Each flank of a driverless truck needs a removable wall over its drive and battery bays that withstands knocks; 400 are made a year. With y from the nose and z from the floor, its inner face lies on a bulkhead's edge (M6 at y 540, z 380, 760 and 1130), on a post (M6 at y 300, z 470 and 970) and on two cleats of a moulded cover (M5 at y 245, z 470 and 740). A skirt and a leg's wall end below it at z 325 and a control panel begins behind it at y 733. Its front and top must follow the cover's edge, whose corners lie near (216, 880), (266, 1104), (314, 1174), (640, 1239) and (731, 1250).

The panel is flat, so a laser cuts it in one pass, holes and curved edge included, and no tool has to be paid for. I choose 3 mm of S235: stiff enough between screws at most 500 mm apart, and at 10.4 kg still light enough for one person to lift off.

The corners along the cover are blended with radii from 90 to 1,500 mm, so the edge reads as one line with the moulding. Gaps of 1 mm at the foot and 2 mm to the control panel take up what the welded frame strays.

Three holes of 6.6 mm leave the bulkhead's screws 0.3 mm each way, which suits three threads cut in one plate. The post and the cover can stand 1 mm off their places, and holes of 6.6 and 5.5 mm, with 0.3 and 0.25 mm each way, would then miss by 0.7 and 0.75 mm. So the two holes at the post are 8 mm and the two at the cleats 7 mm, which leaves their screws 1 mm each way, with wide washers under the heads. I ask the cover's designer for a plain M5 washer on each cleat, glued on round its thread and under the panel: the thread is a brass insert 6 mm across, which the screw would otherwise draw out of the plastic into the 7 mm hole. The cover's thin side gives way by the washer's 1 mm. The screws all go in from outside, so the bays open without reaching behind. The edges are broken on a router, since hands hold them at every service, and the panel is powder-coated.

CAD program (FreeCAD, mm):

```python
"""Side panel."""

import math

import FreeCAD as App
import Part
from FreeCAD import Vector

X = Vector(1, 0, 0)
CLEAR = {3: 3.4, 4: 4.5, 5: 5.5, 6: 6.6, 8: 9, 10: 11, 12: 13.5, 16: 17.5, 20: 22}
BODY_X = 635
SKIRT_TOP = 325
BULKHEAD_Y, BULKHEAD_T = 530, 20
PANEL_T = 3
PANEL_X, PANEL_SEAM = BODY_X - PANEL_T, 732
CLEAT_Y = 245
CLEAT_Z = (470, 740)
PANEL_STRAY = 1  # post and cover can stand so far off their places; wide washers cover the holes
PANEL_OUTLINE = [(216, SKIRT_TOP + 1), (216, 880, 1000), (266, 1104, 150), (314, 1174, 90), (640, 1239, 1500), (PANEL_SEAM - 1, 1250)]


def outline(corners, x):
    """A closed wire at x through (y, z) or (y, z, corner radius)."""
    points = [Vector(x, c[0], c[1]) for c in corners]
    arcs = []
    ends = []  # where the outline reaches and leaves each corner
    for i, (point, corner) in enumerate(zip(points, corners)):
        if len(corner) < 3:
            ends.append((point, point))
            continue
        radius = corner[2]
        back = (points[i - 1] - point).normalize()
        ahead = (points[(i + 1) % len(points)] - point).normalize()
        half = back.getAngle(ahead) / 2
        inward = (back + ahead).normalize()
        reach = radius / math.tan(half)
        first, last = point + back * reach, point + ahead * reach
        middle = point + inward * (radius / math.sin(half) - radius)
        arcs.append((i, Part.Arc(first, middle, last).toShape()))
        ends.append((first, last))
    arcs = dict(arcs)
    edges = []
    for i in range(len(points)):
        if i in arcs:
            edges.append(arcs[i])
        edges.append(Part.LineSegment(ends[i][1], ends[(i + 1) % len(points)][0]).toShape())
    return Part.Wire(edges)


def holes(places, d, depth):
    """Holes that sink from each place, against x."""
    return [Part.makeCylinder(d / 2, depth, at, -X) for at in places]


CLEAT_SCREWS = [Vector(BODY_X, CLEAT_Y, z) for z in CLEAT_Z]
EDGE_SCREWS = [Vector(BODY_X, BULKHEAD_Y + BULKHEAD_T / 2, z) for z in (380, 760, 1130)]
POST_PANEL_SCREWS = [Vector(BODY_X, 300, z) for z in (470, 970)]

panel = Part.Face(outline([*PANEL_OUTLINE, (PANEL_SEAM - 1, SKIRT_TOP + 1)], PANEL_X)).extrude(X * PANEL_T)
panel = panel.cut(
    holes(EDGE_SCREWS, CLEAR[6], PANEL_T)
    + holes(POST_PANEL_SCREWS, 6 + 2 * PANEL_STRAY, PANEL_T)
    + holes(CLEAT_SCREWS, 5 + 2 * PANEL_STRAY, PANEL_T)
)

result = panel
Part.show(result)
```
